A gas balancer helps to hold up a robot's arm. Its rear eye swings on a pin behind an iron tower, and two of these parts hold the pin, one from each side.

Datum: the pin's axis and the eye's mid-plane.
- The eye is 50 mm wide and 76 mm across. It swings through about 25°.
- The pin is 50 mm in diameter and 140 mm long, centred on the eye, with three M6 threads in each end in a row 16 mm apart.
- The tower's machined face lies 37 mm in front of the axis. For each part it has two M12 threads, 71 mm to the side and 80 mm above and below.
- The balancer pushes rearwards, away from the tower, with up to 30 kN.
- Keep within 102 mm of the mid-plane.
- One part must serve either side. 800 a year.

Each half takes 15 kN and pulls on its two M12 screws with 7.5 kN apiece, or about twice that if the half pries on its outer edge, which they still hold easily. The shape is a lug with a hood round the eye, so sand-cast ductile iron suits it. The back face, pin seat and screw seats are then milled.

The half is symmetrical above and below the axis. Turned over, it fits the other side, so one pattern serves both.

The pin's bore is blind and 44.5 mm deep. Pressure on it is 15,000 / (50 x 44.5) = 6.7 MPa. With a floor at each end the pin can't wander out, and three M6 screws through the floor stop it turning. The inner face stands 0.5 mm off the eye.

The hood leaves about 5 mm round the eye. It stops 1 mm short of the mid-plane, so the halves never meet before they seat on the tower. The M12 heads sit in deep counterbores with 27 mm of iron under them.

The part in CadQuery (millimetres):

```python
"""Balancer bracket.

The origin lies on the pin's axis in the eye's mid-plane. +X points to the rear, +Y upward and +Z along the pin, out from the eye.
"""

import math
import cadquery as cq

BALANCER_TAIL = (262, 190)      # the pin's place on the robot; its x is measured from the same axis as TOWER_X
DRAFT = math.tan(math.radians(1.2))
STOCK = 3                       # on cast faces that are machined
LEAD = 0.6                      # lead-in chamfers
CLEAR = {6: 6.6, 12: 13.5}
COUNTERBORE = {6: 11, 12: 20}


def polar(r, angle, about=(0, 0)):
    return about[0] + r * math.cos(math.radians(angle)), about[1] + r * math.sin(math.radians(angle))


def outline(discs, inset=0.0, z=0.0):
    """The anticlockwise belt round circles (x, y, r)."""
    discs = [(x, y, r - inset) for x, y, r in discs]
    pairs = list(zip(discs, discs[1:] + discs[:1]))
    normals = [math.degrees(math.atan2(b[1] - a[1], b[0] - a[0]) - math.acos((a[2] - b[2]) / math.dist(a[:2], b[:2]))) for a, b in pairs]
    on = lambda disc, angle: polar(disc[2], angle, disc)
    belt = cq.Workplane(origin=(0, 0, z)).moveTo(*on(discs[-1], normals[-1]))
    for k, disc in enumerate(discs):
        sweep = (normals[k] - normals[k - 1]) % 360
        belt = belt.lineTo(*on(disc, normals[k - 1])).threePointArc(on(disc, normals[k - 1] + sweep / 2), on(disc, normals[k]))
    return belt.close().val()


def drafted(discs, z0, parting, z1, low=0, high=0):
    """A cast body that is widest at the parting, with its lower and upper edges rounded."""
    heights = [z0, parting, z1] if z0 < parting < z1 else [z0, z1]
    wires = [outline(discs, abs(z - parting) * DRAFT, z) for z in heights]
    body = cq.Workplane(obj=cq.Solid.makeLoft(wires, True))
    if low:
        body = body.faces("<Z").edges().fillet(low)
    if high:
        body = body.faces(">Z").edges().fillet(high)
    return body


def blend(part, radius):
    """Fillets all inside corners of the part."""
    body = part.val()

    def inside_corner(edge):
        faces = edge.ancestors(body, "Face").Faces()
        if len(faces) != 2 or edge.Length() < 0.001:
            return False
        middle = edge.positionAt(0.5)
        a, b = (face.normalAt(middle).normalized() for face in faces)
        return a.dot(b) < 0.95 and body.isInside(middle + (a - b) * 0.01)

    return part.edges().filter(inside_corner).fillet(radius)


TOWER_X = 225
YOKE_SCREW_UP, YOKE_SCREW_SIDE = 80, 71
YOKE_BACK, YOKE_LUG, YOKE_SEAM = BALANCER_TAIL[0] - TOWER_X, (50, 94), 1
EYE_W = 50
TAIL_PIN_D = 50
TAIL_PIN_HALF = 70
TAIL_PIN_SCREWS = [(0, y) for y in (-16, 0, 16)]


def balancer_bracket_casting():
    parting = YOKE_LUG[1] - 8
    root = YOKE_LUG[0] + 5
    lug = drafted([(-YOKE_BACK + 3, -95, 7), (-14, -84, 18), (34, 0, 40), (-14, 84, 18), (-YOKE_BACK + 3, 95, 7)], YOKE_LUG[0], parting, YOKE_LUG[1], 4, 4)
    hood = drafted([(2, -48, 8), (33, 0, 38), (2, 48, 8)], YOKE_SEAM, root, root, low=3)     # hood round the balancer's eye
    hollow = cq.Workplane(obj=cq.Solid.makeCone(44, 42, YOKE_LUG[0]))
    boss_z = EYE_W / 2 - STOCK
    boss = cq.Workplane(obj=cq.Solid.makeCone(35 - (root - boss_z) * DRAFT, 35, root - boss_z, cq.Vector(0, 0, boss_z)))
    web = drafted([(8, -36, 9), (30, 0, 30), (8, 36, 9)], EYE_W / 2 + 4, root, root)
    return blend(lug.union(hood).cut(hollow).union(boss).union(web), 3)


# Faces
eye_face = EYE_W / 2 + 0.5
back = cq.Workplane().box(5, 230, 60, centered=(False, True, True)).translate((-YOKE_BACK - 5, 0, 70))
facing = cq.Workplane(origin=(0, 0, eye_face)).circle(76 / 2).extrude(-STOCK - 1)

# Pin's seat, with its lead-in
r = TAIL_PIN_D / 2
pin_seat = (
    cq.Workplane("XZ")
    .polyline([
        (0, eye_face - 0.5), (r + LEAD, eye_face - 0.5), (r + LEAD, eye_face),
        (r, eye_face + LEAD), (r, TAIL_PIN_HALF), (0, TAIL_PIN_HALF),
    ])
    .close()
    .revolve(360, (0, 0, 0), (0, 1, 0))
)

part = balancer_bracket_casting().cut(back).cut(facing).cut(pin_seat)

# Yoke screws
part = (
    part.copyWorkplane(cq.Workplane("YZ", origin=(25, 0, 0)))
    .pushPoints([(y, YOKE_SCREW_SIDE) for y in (-YOKE_SCREW_UP, YOKE_SCREW_UP)])
    .cboreHole(CLEAR[12], COUNTERBORE[12], 35)
)

# Pin screws
part = (
    part.copyWorkplane(cq.Workplane("XY", origin=(0, 0, YOKE_LUG[1])))
    .pushPoints(TAIL_PIN_SCREWS)
    .cboreHole(CLEAR[6], COUNTERBORE[6], 9)
)

result = part
```
